- Job: floor plate of a slewing excavator cab; it joins the cab and the boom's bracket to the slew ring.
- Datum: cab front edge, on the centreline. The slew axis is 45.5 mm behind it.
- Slew ring below: 60 mm diameter, with an 18 mm hose bore. Four M3 screws stand in an oblong, 18.0 mm across and 21.4 mm lengthwise.
- Cab sides: 3 mm thick, centred 48.5 mm out, with 20 mm tabs at 40 and 120 mm behind the datum. The cab ends at 150 mm.
- Boom bracket: 6 mm plates centred 14.5 mm out, reaching 29.5 mm ahead, with 24 mm tabs centred 6 mm ahead. Between them is a packing with a tab 15 mm wide and 4 mm long, 25 mm ahead.
- Doors hang outside the cab, out to 53 mm, as far as 75 mm behind the datum. A step is wanted below each.
- Moment from the arm: 0.72 N m in normal work, and 1.43 N m at the boom syringe's peak force of 40 N.
- Yearly need: 500.

The arm's moment passes from the bracket to the slew ring through this plate. At the ring's front edge the plate is 116 mm wide and has no slots. In 3 mm MDF its section modulus is 116 x 9 / 6 = 174 mm³, so the peak of 1.43 N m gives about 8 MPa. MDF this thin bears over 20 MPa in bending, so one sheet is enough.

Ahead of the cab the outline tapers toward the bracket's toe, so the bracket stands on material along its whole length. A 16 mm tongue runs 3.5 mm further. Beside the doors the plate widens to 58 mm from the centreline, which makes a step 5 mm proud of them. Behind the steps it narrows to 53 mm.

Glued slots are 0.15 mm longer than their tabs. The screw holes are 3.2 mm. Since they form an oblong and not a square, the cab can't be bolted on a quarter turn out. Laser cutting places slots and holes in one setting.

The model, in build123d:

```python
"""Cab base. Its length lies along y."""

from collections import namedtuple
from math import asin, atan2, cos, degrees, hypot, radians, sin
from build123d import *

T = 3                       # MDF sheet, to be set to each batch's thickness; glued slots are as wide
GLUE_GAP = 0.15             # a glued slot is so much longer than its tab, for the cyanoacrylate
PLAY = 0.25                 # between plates that move past each other
TAB = 10
M3_HOLE = 3.2
SIDES = (-1, 1)             # left, right
HUB_BORE = 18
HUB_PCD = 28
HUB_ANGLES = (40, 140, 220, 320)
CAB_W = 100
CAB_Y = CAB_W / 2 - T
AXIS_X = 45.5                               # the slew axis
BASE_Y, BASE_END_X, STEP_Y, STEP_X = 53, 151, 58, 73
BASE_TONGUE = (-33, 8)
BASE_TABS, BASE_TAB = (40, 120), 20
HEAD_Y = 1.5 * T
STICK_Y = HEAD_Y + PLAY
BOOM_Y = STICK_Y + T + PLAY
CAGE_Y = BOOM_Y + PLAY
BRACKET_Y = CAGE_Y + T + PLAY
BRACKET_OUT = BRACKET_Y + 2 * T
BRACKET_TOE_X = -29.5
BRACKET_TAB_X = -6
BRACKET_TAB = 24
FILLERS = 5
FILLER_TAB_X = -25
FILLER_TAB = 4
Eye = namedtuple("Eye", "x y r")


def turned(point, angle, origin=(0, 0)):
    """The point, turned anticlockwise and then moved to origin."""
    c, s = cos(radians(angle)), sin(radians(angle))
    return origin[0] + point[0] * c - point[1] * s, origin[1] + point[0] * s + point[1] * c


def heading(a, b):
    return degrees(atan2(b[1] - a[1], b[0] - a[0]))


def distance(a, b):
    return hypot(b[0] - a[0], b[1] - a[1])


def tangent(a, b):
    """The straight edge from one corner or eye to the next, going anticlockwise."""
    ra, rb = (n.r if isinstance(n, Eye) else 0 for n in (a, b))
    angle = heading(a, b) - degrees(asin((rb - ra) / distance(a, b)))
    return turned((0, -ra), angle, a), turned((0, -rb), angle, b)


def outline(*nodes):
    """A face, anticlockwise round corners (x, y), rounded corners (x, y, radius) and eyes."""
    edges = [tangent(a, b) for a, b in zip(nodes, nodes[1:] + nodes[:1])]
    with BuildSketch() as sketch:
        with BuildLine():
            for node, before, after in zip(nodes, edges[-1:] + edges, edges):
                Line(*after)
                if isinstance(node, Eye):
                    TangentArc(before[1], after[0], tangent=Vector(before[1]) - Vector(before[0]))
        make_face()
        for node in nodes:
            if len(node) == 3 and not isinstance(node, Eye):
                fillet(sketch.vertices().sort_by_distance(node[:2])[0], node[2])
    return sketch.sketch


def symmetric(*half):
    """A face from its right half, listed upward."""
    return outline(*half, *[(-n[0], *n[1:]) for n in reversed(half)])


def slots(points, length=TAB, angle=0, width=T):
    with Locations(*points):
        Rectangle(length, width, rotation=angle, mode=Mode.SUBTRACT)


def mortises(points, length=TAB, angle=0, width=T):
    """For glued tabs of that length."""
    slots(points, length + GLUE_GAP, angle, width)


def holes(points, d):
    with Locations(*points):
        Circle(d / 2, mode=Mode.SUBTRACT)


HUB_POINTS = [turned((HUB_PCD / 2, 0), angle) for angle in HUB_ANGLES]


def hub_holes(origin=(0, 0), angle=0):
    holes([origin], HUB_BORE)
    holes([turned(p, angle, origin) for p in HUB_POINTS], M3_HOLE)


WALL_Y = CAB_Y + T / 2

tongue_x, tongue_y = BASE_TONGUE
with BuildPart() as part:
    with BuildSketch():
        add(symmetric((tongue_y, tongue_x), (tongue_y, BRACKET_TOE_X), (BRACKET_OUT + 0.5, BRACKET_TOE_X), (CAB_W / 2 + 1, -1, 3),
                      (STEP_Y, -1, 4), (STEP_Y, STEP_X, 4), (BASE_Y, STEP_X), (BASE_Y, BASE_END_X)))
        mortises([(s * WALL_Y, x) for x in BASE_TABS for s in SIDES], BASE_TAB, 90)
        mortises([(s * (BRACKET_Y + T), BRACKET_TAB_X) for s in SIDES], BRACKET_TAB, 90, 2 * T)
        mortises([(0, FILLER_TAB_X)], FILLER_TAB, 90, FILLERS * T)
        hub_holes((0, AXIS_X), 90)
    extrude(amount=T)

result = part.part
```
